Loose stone must not run from one end of a carrier's steel tray to the other when it brakes. We need a fixed partition across the middle.

The tray is folded from 3 mm mild steel: 774 mm wide inside, walls rising 137 mm above the floor, 3 mm inside radius where wall meets floor. It can be welded to. In the hardest stop, 200 kg pushes forward with 0.44 g, or 863 N; assume it may all bear on the partition's upper edge. People reach over it to lift goods out, often without gloves. Long tools are sometimes laid across the rim and should not rest on it. The tray is painted after welding and stands outdoors. 100 a year.

A flat plate of the tray's own 3 mm S235, laser-cut and welded in, needs no fold and no fixings.

It is 92 mm high, 45 below the rim, so tools across the rim stay clear. Taken as held only at the floor, it sees 863 N x 92 mm = 79 N m on a section of 761 x 9 / 6 = 1,140 mm3, the length left between its cut corners. That is 70 MPa, before the welds at its ends help.

The width is 773 mm, 1 mm under the tray's, so it drops in and the weld closes the gap. Its lower corners are cut off by 6 mm to pass the radius between wall and floor. The top edge is bevelled by 0.5 mm on both sides for the hands that reach over it.

The part in CadQuery (millimetres):

```python
"""Divider. Its top edge is bevelled like the tray's rim."""

import cadquery as cq

TRAY_W = 780
TRAY_T = 3
RIM_BEVEL = 0.5  # on walls and divider
DIVIDER_H, DIVIDER_PLAY = 92, 1


def divider_plate():
    return (
        cq.Workplane("XY")
        .box(TRAY_T, TRAY_W - 2 * TRAY_T - DIVIDER_PLAY, DIVIDER_H, centered=(True, True, False))
        .edges("|X and <Z")
        .chamfer(2 * TRAY_T)
    )


divider = divider_plate().edges("|Y and >Z").chamfer(RIM_BEVEL)

result = divider
```
